Between a stainless lifting strap and the painted aluminium hull of an underwater vehicle goes a soft layer, and that is the part wanted here. It must keep the two metals apart in sea water, protect the paint and grip. The hull is 323.9 mm in diameter. The strap is 62 mm wide, encircles it from below and pulls with up to 8.3 kN; at the top, the foot of a lifting plate, 12 mm thick and 70 mm long along the hull, stands on the same layer. With the strap tightened, the layer should be 1.35 mm thick. It is glued on at assembly and stays outdoors from -10 to 45 °C. The yearly need is 24.

EPDM stands up to sea water and sunlight and insulates the strap from the hull. Sheet 1.5 mm thick, squeezed by 0.15 mm, gives the thickness asked for. At full pull the strap presses on it with 8300/(62 × 163) = 0.82 MPa.

The liner is 72 mm wide. That leaves 5 mm outside the strap on each side, so the steel can't touch the paint if it goes on slightly off line, and it also covers the plate's 70 mm foot.

It is a plain strip about 1.01 m long, cut from sheet and wrapped round the hull. It needs no mould and no joint: the ends stop 4° apart, about 11 mm, which absorbs errors in cutting and stretching. That gap is turned to the keel, away from the lifting plate's foot.

The part in CadQuery (millimetres):

```python
"""Strap liner, as it lies round the hull, whose axis is y.

It is drawn with its gap at the top (+z), and is fitted turned half round, with the gap at the keel.
"""

from math import cos, radians, sin
import cadquery as cq


def clock(angle, radius):
    return (radius * sin(radians(angle)), radius * cos(radians(angle)))


HULL_D = 323.9
HULL_R = HULL_D / 2
LINER_T = 1.5
LINER_WIDTH = 72
LINER_GAP = 4

liner = (
    cq.Workplane("XZ")
    .moveTo(*clock(LINER_GAP / 2, HULL_R))
    .threePointArc((0, -HULL_R), clock(-LINER_GAP / 2, HULL_R))
    .lineTo(*clock(-LINER_GAP / 2, HULL_R + LINER_T))
    .threePointArc((0, -HULL_R - LINER_T), clock(LINER_GAP / 2, HULL_R + LINER_T))
    .close()
    .extrude(LINER_WIDTH / 2, both=True)
)

result = liner
```
